Inside a closed robot elbow, a 50 W servo motor drives the forearm's roll axis by a belt that loads its shaft with 67 N, and its mount must carry the heat into the casting and let the belt be tightened. From the roll axis, the casting's flat pad lies 46 mm to the side, 22.5 mm long, with M3 threads 6 mm above and below axis height; the motor's face (28 mm square, 20 mm pilot, two M3 on a 32 mm diagonal circle) stands 45 mm behind those threads, its axis 31.5 mm aside and 11.1 mm up, and the belt runs 35.5 mm behind them. Keep clear of a 21.5 mm cable bush on the roll axis, of the screw heads of the pulley there, which turn in a 31 mm circle and reach 42 mm behind the threads, and of two cover bosses, 9.5 mm across, 23 mm above and below axis height and 2 mm ahead of the threads. Yearly need: 1,500.

Pad and motor face are square to each other, which an extruded angle gives without bending or welding. I saw 40 mm of 60 × 40 × 4 mm angle in 6063-T6, which also conducts heat well, and mill both legs.

The long leg lies flat on the pad. Its two slots let it slide ±3 mm upward and down. Because the motor sits mostly beside the axis, that changes the belt's centre distance by only about 1 mm, which is enough for tension and easy to set finely.

The long leg is notched to 26 mm height over the pad, so it passes between the cover's bosses even when slid up or down. The short leg is cut back to 17 mm from the roll axis; at full length it would end at 10 mm and foul both the 10.75 mm radius of the bush and the pulley's screw heads, which turn within 15.5 mm. Cut back, it clears the heads by 1.5 mm.

Beyond the pad the leg overhangs 30.5 mm to the belt: 67 × 30.5 / 69 = 30 MPa at the notched section.

The model, in build123d:

```python
"""J4 motor bracket, drawn where it sits in the elbow.

The roll axis runs along x at y = 0, z = 75. The pad lies toward -y, its threads are at x = -66, and +x is behind them.
"""

import math
from collections import namedtuple
from build123d import *

ELBOW_OFFSET = 75
BELT_SIDE, CABLE_SIDE = SIDES = (-1, 1)
PITCH = {3: 0.5, 4: 0.7, 5: 0.8, 6: 1, 8: 1.25}
CLEAR = {3: 3.4, 4: 4.5, 5: 5.5, 6: 6.6}
LEAD_IN = 0.5
REAM_STOCK = 0.2
DOWN = (Align.CENTER, Align.CENTER, Align.MAX)
Motor = namedtuple("Motor", "frame pilot circle screw shaft shaft_length winding brake encoder rotor")
MOTOR_50 = Motor(28, 20, 32, 3, 5, 20, 56, 24, 18, 14)
Belt = namedtuple("Belt", "motor reducer teeth width boss")
J4_BELT = Belt(18, 36, 50, 6, 0)
BELT_PITCH = 3
BELT_LAND = 0.38
GROOVE_WIDTH = 2
GROOVE_DEPTH = 1.3
J4_MOTOR_FACE = -21
J4_MOTOR_Y = -31.5
BRACKET_ANGLE, BRACKET_EDGES, BRACKET_FOOT, BRACKET_TIP = (60, 40, 4), (62, 102), 26, -17
BRACKET_SCREWS = (-66, 6)
BRACKET_SEAT = 46
BRACKET_SLIDE = 3


def facing(point, way, across=(1, 0, 0)):
    """A place on a face whose z points out of it."""
    return Plane(origin=point, x_dir=across, z_dir=way).location


def side(hand, y, x=0, z=0):
    return facing((x, hand * y, z), (0, hand, 0))


def end(hand, x, y=0, z=0):
    return facing((x, y, z), (hand, 0, 0), (0, 1, 0))


def lifted(place, height):
    return place * Pos(0, 0, height)


def ring(place, circle, count, start=0):
    return [place * Rot(0, 0, start + 360 * k / count) * Pos(circle / 2, 0) for k in range(count)]


def pair(place, offset):
    return [place * Pos(i * offset[0], i * offset[1]) for i in SIDES]


def pitch_radius(teeth):
    return teeth * BELT_PITCH / math.tau


def centres(belt):
    """The distance between a belt's pulleys."""
    free = (belt.teeth - (belt.motor + belt.reducer) / 2) * BELT_PITCH
    return (free + math.sqrt(free**2 - 8 * pitch_radius(belt.reducer - belt.motor) ** 2)) / 4


FLIP = Rot(180, 0, 0)
J4_MOTOR = end(-1, J4_MOTOR_FACE, J4_MOTOR_Y, ELBOW_OFFSET + math.sqrt(centres(J4_BELT) ** 2 - J4_MOTOR_Y**2)) * Rot(0, 0, 90)
BRACKET_PAD = side(BELT_SIDE, BRACKET_SEAT, BRACKET_SCREWS[0], ELBOW_OFFSET)
BRACKET_HOLES = pair(BRACKET_PAD, (0, BRACKET_SCREWS[1]))
Cut = namedtuple("Cut", "kind name places size depth stock", defaults=(0, 0))


def machine(cuts):
    """Takes faces, seats, pockets, grooves and holes out of the part in hand."""
    for cut in cuts:
        with Locations(*[lifted(place, -cut.depth) for place in cut.places]):
            add(cut_form(cut.kind, cut.size, cut.depth, cut.stock), mode=Mode.SUBTRACT)


def cut_form(kind, size, depth, stock):
    top = depth + stock
    with BuildPart() as form:
        if kind in ("seat", "ream"):
            revolve(section([(0, 0), (size / 2, 0), (size / 2, depth - LEAD_IN), (size / 2 + LEAD_IN, depth), (0, depth)]), Axis.Z)
        else:
            with BuildSketch():
                if kind == "face":
                    Rectangle(*size)
                elif kind == "pocket":
                    RectangleRounded(*size)
                elif kind == "rim":
                    Circle(size[1] / 2)
                    Circle(size[0] / 2, mode=Mode.SUBTRACT)
                elif kind == "teeth":
                    add(tooth_gaps(size))
                elif kind == "groove":
                    SlotArc(Edge.make_circle(size[0], start_angle=-size[1], end_angle=size[1]), size[2])
                else:
                    Circle(size / 2)
            extrude(amount=top, dir=(0, 0, 1))
        if kind == "tap":
            Cylinder((size - PITCH[size]) / 2, 2 * PITCH[size], align=DOWN)
        if kind == "ream":
            Cylinder((size - REAM_STOCK) / 2, 0.6, align=DOWN)
    return form.part


def section(points):
    """The half section of a round piece, from radii and heights."""
    with BuildSketch(Plane.XZ) as half:
        Polygon(*points, align=None)
    return half.sketch


def tooth_gaps(teeth):
    with BuildSketch() as gaps:
        with PolarLocations(pitch_radius(teeth) - BELT_LAND - GROOVE_DEPTH + GROOVE_WIDTH / 2 + 1, teeth):
            SlotCenterToCenter(2, GROOVE_WIDTH)
    return gaps.sketch


def motor_holes(place, motor):
    return ring(place, motor.circle, 2, 135)


BRACKET_BACK, BRACKET_END = -BRACKET_SEAT - BRACKET_ANGLE[2], J4_MOTOR_FACE - BRACKET_ANGLE[0]
J4_BRACKET_CUTS = [
    Cut("pocket", "slots", [lifted(place, BRACKET_ANGLE[2]) for place in BRACKET_HOLES], (CLEAR[3] + 0.1, CLEAR[3] + 2 * BRACKET_SLIDE, CLEAR[3] / 2), BRACKET_ANGLE[2] + 0.5),
    Cut("pocket", "notch for the cover's boss", [side(BELT_SIDE, -BRACKET_BACK, BRACKET_END + 8, ELBOW_OFFSET + BRACKET_FOOT)], (30, BRACKET_FOOT, 4.2), BRACKET_ANGLE[2] + 0.5),
    Cut("pocket", "end of the short leg", [end(1, J4_MOTOR_FACE, BRACKET_TIP + 5, sum(BRACKET_EDGES) / 2)], (10, 52, 4.2), BRACKET_ANGLE[2] + 0.5),
    Cut("recess", "motor pilot", [J4_MOTOR * FLIP], MOTOR_50.pilot + 0.1, BRACKET_ANGLE[2] + 0.5),
    Cut("drill", "motor screw holes", [place * FLIP for place in motor_holes(J4_MOTOR, MOTOR_50)], CLEAR[3], BRACKET_ANGLE[2] + 0.5),
]


def j4_bracket_angle():
    long, short, wall = BRACKET_ANGLE
    with BuildPart() as angle:
        with BuildSketch(Plane.XY.offset(BRACKET_EDGES[0])):
            with Locations((J4_MOTOR_FACE, BRACKET_BACK)):
                Polygon((0, 0), (0, short), (-wall, short), (-wall, wall), (-long, wall), (-long, 0), align=None)
        extrude(amount=BRACKET_EDGES[1] - BRACKET_EDGES[0])
    return angle.part


with BuildPart() as bracket:
    add(j4_bracket_angle())
    machine(J4_BRACKET_CUTS)

result = bracket.part
```
